This is the front half of the bumper round our delivery robot's foot. Zero is on the floor between the drive wheels; front is -y.

The covers behind it are 217 mm to each side and reach y -254 at z 84. The rear half meets ours at y -30 with a 0.4 mm gap. The steel base offers M4 threads in upright tabs, front face y -238, at x ±73, z 62, and in its underside at x ±182, y -165, where a 1 mm washer ends at z 30.

A bonded contact strip, 12 mm high, runs round the front from z 34 to 46 and ends at y -125 on each side; its lead enters at x 0, z 40. Corner lights sit in the top edge ahead of y -135, down to z 72.5; their inner ends slant from x ±172 there to ±159 at the top. Keep 25 mm off the floor. It takes daily knocks from luggage and other low objects at up to 0.8 m/s. 3,000 pieces a year.

Knocks at 0.8 m/s call for something tougher than ABS: PC-ABS, moulded in black, 3 mm thick. It forms a band, 60 mm high at the joint and with its draft 56 at the front, that stands 4 mm proud of the covers behind it.

The mould opens to the front, and the long wings lie almost along that direction. I give them flats with 0.6 degrees of draft where the body's curve would lock them in.

Two screws in wells hold the front to the tabs. From there the wings run back some 200 mm and would flap, so each has a gusset that reaches under the base plate and takes a screw from below. Its slot is open to the rear, which lets the mould form it without a slide.

A groove 0.6 mm deep takes the contact strip, with an 8 mm hole for its lead. It leaves the strip's ends 0.4 mm above and below, but its draft opens that to 1.7 mm at the nose, so a gauge must hold the strip at its height there while it is bonded. Two notches in the top edge take the corner lights. Their floors run some 80 mm along the mould's opening and would drag on it if they were level, so they fall by 0.5 degrees towards the front, 0.7 mm in all. That opens the joint under each light by as much at its front end, for the light's glue to fill.

The model, in build123d:

```python
"""Front bumper."""

import math
from bisect import bisect
from build123d import *

TRUNK = (
    (20, 215, -251, -30, 255, 0.52, 0.52, 0),
    (84, 217, -254, -30, 258, 0.52, 0.52, 0),
    (140, 223, -264, -30, 267, 0.53, 0.52, 0),
    (206, 228, -270, -30, 273, 0.54, 0.52, 0),
    (300, 229.5, -273, -30, 274.5, 0.54, 0.52, 0),
    (450, 229.5, -274.5, -30, 272, 0.54, 0.52, 0),
    (575, 229.5, -274.5, -30, 264, 0.54, 0.52, 0),
    (700, 229.5, -273, -30, 252, 0.54, 0.52, 0),
    (800, 229, -268, -30, 240, 0.54, 0.52, 0),
    (855, 227, -261, -30, 232, 0.55, 0.52, 0),
    (895, 221, -253, -30, 226, 0.57, 0.52, 0),
    (940, 210, -241, -30, 219, 0.61, 0.52, 0),
)
WALL = 3
GAP, SEAM = 0.4, 1  # between fixed covers; between the large ones
BUMPER_Z, BUMPER_PROUD, BUMPER_JOINT = (29, 84), 4, -30
EDGE_Z, EDGE_END, EDGE_GROOVE = (34, 46), -125, 0.6  # contact strip
SKIRT_SCREW_Z = 62
BUMPER_SCREW_X = (73, 77)
GUSSET_SCREWS = {-1: (182, -165), 1: (188, 96)}  # hold the bumpers' wings under the base plate
GUSSET_WASHER = (12, 4.3, 1)
PLATE_Z, PLATE_T = 35, 4  # top of the base plate
TAB_FRONT = -238


def row_at(rows, z):
    """The row at height z, on curves that pass through the given rows and never overshoot them."""
    rates = [[(v - u) / (b[0] - a[0]) for u, v in zip(a, b)] for a, b in zip(rows, rows[1:])]
    inner = [[2 * p * q / (p + q) if p * q > 0 else 0 for p, q in zip(a, b)] for a, b in zip(rates, rates[1:])]
    slopes = [rates[0], *inner, rates[-1]]
    k = min(max(bisect([r[0] for r in rows], z) - 1, 0), len(rows) - 2)
    h = rows[k + 1][0] - rows[k][0]
    t = (z - rows[k][0]) / h
    weights = ((1 + 2 * t) * (1 - t) ** 2, t * t * (3 - 2 * t), t * (1 - t) ** 2 * h, t * t * (t - 1) * h)
    return [
        sum(w * v for w, v in zip(weights, column)) for column in zip(rows[k], rows[k + 1], slopes[k], slopes[k + 1])
    ]


def corner(t, full):
    """A point on a full, rounded corner that runs from (0, 1) to (1, 0)."""
    weights = [math.comb(4, k) * t**k * (1 - t) ** (4 - k) for k in range(5)]
    handles = (0, full, 0.98, 1, 1)
    return sum(w * h for w, h in zip(weights, handles)), sum(w * h for w, h in zip(weights, handles[::-1]))


def on_row(row, turn):
    """The point of a row at turn 0 (front), 1 (side) to 2 (back)."""
    z, half, front, wide, back, full_front, full_back, rise = row
    u, v = corner(turn, full_front) if turn <= 1 else corner(2 - turn, full_back)
    y = wide + v * ((front if turn <= 1 else back) - wide)
    return Vector(half * u, y, z + (y - front) * math.tan(math.radians(rise)))


def section(rows, z, inset=0.0):
    """The closed outline at height z, inset square to the skin."""
    row, below, above = (row_at(rows, z + step) for step in (0, -0.5, 0.5))
    up = Vector(0, 0, 1).rotate(Axis.X, row[7])
    points, turns = [], [k / 6 for k in range(13)]
    for turn in turns:
        out = (on_row(row, turn + 0.001) - on_row(row, turn - 0.001)).cross(up).normalized()
        climb = on_row(above, turn) - on_row(below, turn)
        point = on_row(row, turn) - out * inset * math.hypot(1, climb.dot(out) / climb.dot(up))
        points.append(Vector(point.X if 0 < turn < 2 else 0, point.Y, point.Z))
    ends = [Vector(4 * full * (row[1] - inset), 0, 0) for full in (row[5], -row[6])]
    right = Edge.make_spline(points, ends, parameters=turns, scale=False)
    left = Edge.make_spline([Vector(-p.X, p.Y, p.Z) for p in points[::-1]], ends[::-1], parameters=turns, scale=False)
    return Wire([right, left])


Y = Vector(0, 1, 0)
Z = Vector(0, 0, 1)
TOP, FRONT, SIDE = Plane.XY, Plane.XZ, Plane.YZ  # FRONT looks towards -y, so its heights are -y
CLEAR = {2.9: 3.2, 3: 3.4, 3.5: 4, 4: 4.5, 5: 5.5, 6: 6.6}  # clearance holes


def slope(degrees):
    return math.tan(math.radians(degrees))


def mirrored(half):
    """A whole outline from its right half."""
    return [*half, *((-p[0], *p[1:]) for p in half[::-1] if p[0])]


def oblong(u0, u1, v0, v1, r=0.0):
    return [(u0, v0, r), (u1, v0, r), (u1, v1, r), (u0, v1, r)]


def rounds(corners):
    """Start, middle and end of the round at each corner (u, v, radius)."""
    for before, here, after in zip([corners[-1], *corners], corners, [*corners[1:], corners[0]]):
        at, r = Vector(*here[:2]), here[2] if len(here) > 2 else 0
        a, b = ((Vector(*p[:2]) - at).normalized() for p in (before, after))
        half = math.radians(a.get_angle(b)) / 2
        middle = at + (a + b).normalized() * r * (1 / math.sin(half) - 1) if r else None
        yield at + a * r / math.tan(half), middle, at + b * r / math.tan(half)


def outline(corners):
    """A closed wire through corners (u, v) or (u, v, radius)."""
    arcs, edges = list(rounds(corners)), []
    for (start, middle, end), following in zip(arcs, [*arcs[1:], arcs[0]]):
        if middle is not None:
            edges.append(Edge.make_three_point_arc(start, middle, end))
        if (following[0] - end).length > 1e-6:
            edges.append(Edge.make_line(end, following[0]))
    return Wire(edges)


def grown(corners, by):
    """The corners of an outline that is larger all round."""
    points, out = [Vector(*p[:2]) for p in corners], []
    sense = math.copysign(1, sum(a.cross(b).Z for a, b in zip(points, [*points[1:], points[0]])))
    for k, at in enumerate(points):
        a, b = (at - points[k - 1]).normalized(), (points[(k + 1) % len(points)] - at).normalized()
        moved = at + (a + b).cross(Z) * sense * by / (1 + a.dot(b))
        r = corners[k][2] if len(corners[k]) > 2 else 0
        out.append((moved.X, moved.Y, r and max(r + by * math.copysign(1, a.cross(b).Z * sense), 0.5)))
    return out


def prism(plane, corners, start, end, draft=0.0):
    """An outline carried from one height over its plane to another; with draft it narrows on the way."""
    first = plane.offset(start) * outline(corners)
    if not draft:
        return Solid.extrude(Face(first), plane.z_dir * (end - start))
    return Solid.make_loft(
        [first, plane.offset(end) * outline(grown(corners, -abs(end - start) * slope(draft)))], ruled=True
    )


def peg(at, way, d, length, flare=0.0):
    """A round from a point along a way; with flare it widens."""
    plane = Plane(at, z_dir=way)
    if flare:
        return Solid.make_cone(d / 2, d / 2 + length * slope(flare), length, plane)
    return Solid.make_cylinder(d / 2, length, plane)


def cut(*solids):
    add(list(solids), mode=Mode.SUBTRACT)


def well(at, way, float_z=0):
    """A screw well whose floor bears on a seat: its cup, and the hollow with the hole or upright slot."""
    floor, under = Vector(at) + way * WALL, Vector(at) - way
    hole = peg(under, way, CLEAR[4], 5)
    if float_z:
        with BuildSketch(Plane(under, Z, way)) as slot:
            SlotCenterToCenter(2 * float_z, CLEAR[4])
        hole = Solid.extrude(slot.sketch.face(), way * 5)
    return peg(at, way, 14, 70, 1), peg(floor, way, 9.5, 70, 1) + hole


def ring(z0, z1, inset0, inset1, rows=TRUNK):
    """A short, straight-sided stretch of the skin."""
    return Solid.make_loft([section(rows, z0, inset0), section(rows, z1, inset1)], ruled=True)


def light_notch(draft=0):
    return prism(FRONT, [(150, 92), (172, 72.5, 14), (240, 72.5), (240, 92)], 135, 300, draft)


def bumper(way, seat_y, screw_x, openings):
    z0, z1 = BUMPER_Z
    wells = [well((x, seat_y, SKIRT_SCREW_Z), Y * way) for x in (screw_x, -screw_x)]
    joint = BUMPER_JOINT + way * GAP / 2

    def drafted(inset, over):
        """The ring on this side of the joint, with flats that give its ends their draft"""
        plans = []
        for z in (z0 - 5, z1 + 5):
            x = row_at(TRUNK, z)[1] - inset - 0.15
            plans.append(
                TOP.offset(z) * outline(mirrored([(x, joint - way * over), (x - 330 * slope(0.6), joint + way * 330)]))
            )
        return ring(z0 - 3 - over, z1 + 3 + over, inset, inset) & Solid.make_loft(plans, ruled=True)

    (x, y), top = GUSSET_SCREWS[way], PLATE_Z - PLATE_T - GUSSET_WASHER[2]
    face = [(y + way * run, top + run * slope(0.55)) for run in (-9, 131)]
    side_view = [(face[0][0], 0), *face, (face[1][0], 0)]
    plan = [(x - 8, y - way * 10), (x - 10, y + way * 130), (240, y + way * 130), (240, y - way * 10)]
    gusset = prism(SIDE, side_view, 0, 300) & prism(TOP, plan, 20, 40)
    slot = prism(TOP, mirrored([(2.7, y - way * 10), (2.3, y + way * 2.5, 2.2)]), 20, top + 1)
    with BuildPart() as half:
        add(
            drafted(-BUMPER_PROUD, 0) & prism(
                FRONT, oblong(-300, 300, z0 - 2.5, z1 + 2.5), -joint, -joint - way * 320, 0.55
            )
        )
        crown = half.faces().sort_by(Axis.Z)[-1]
        fillet([edge for edge in crown.edges() if abs((edge @ 0.5).Y - joint) > 1], 2)
        cut(drafted(WALL - BUMPER_PROUD, 1).cut(gusset, gusset.mirror(SIDE), *(cup for cup, _ in wells)))
        cut(*(hollow for _, hollow in wells), *openings, Pos(X=x) * slot, Pos(X=-x) * slot)
    return half.part


def edge_bed():
    """The floor of the bumper's groove for the contact edge."""
    inset = EDGE_GROOVE - BUMPER_PROUD
    return ring(BUMPER_Z[0] - 3, BUMPER_Z[1] + 3, inset, inset)


lead_hole = peg((0, -240, sum(EDGE_Z) / 2), -Y, 8, 30)
groove = prism(FRONT, grown(oblong(-300, 300, *EDGE_Z), GAP), -EDGE_END - SEAM, 280, -0.55) - edge_bed()

notch = light_notch(-0.5)  # widens towards the front, where the mould opens

result = bumper(-1, TAB_FRONT, BUMPER_SCREW_X[0], [notch, notch.mirror(SIDE), groove + lead_hole])
```
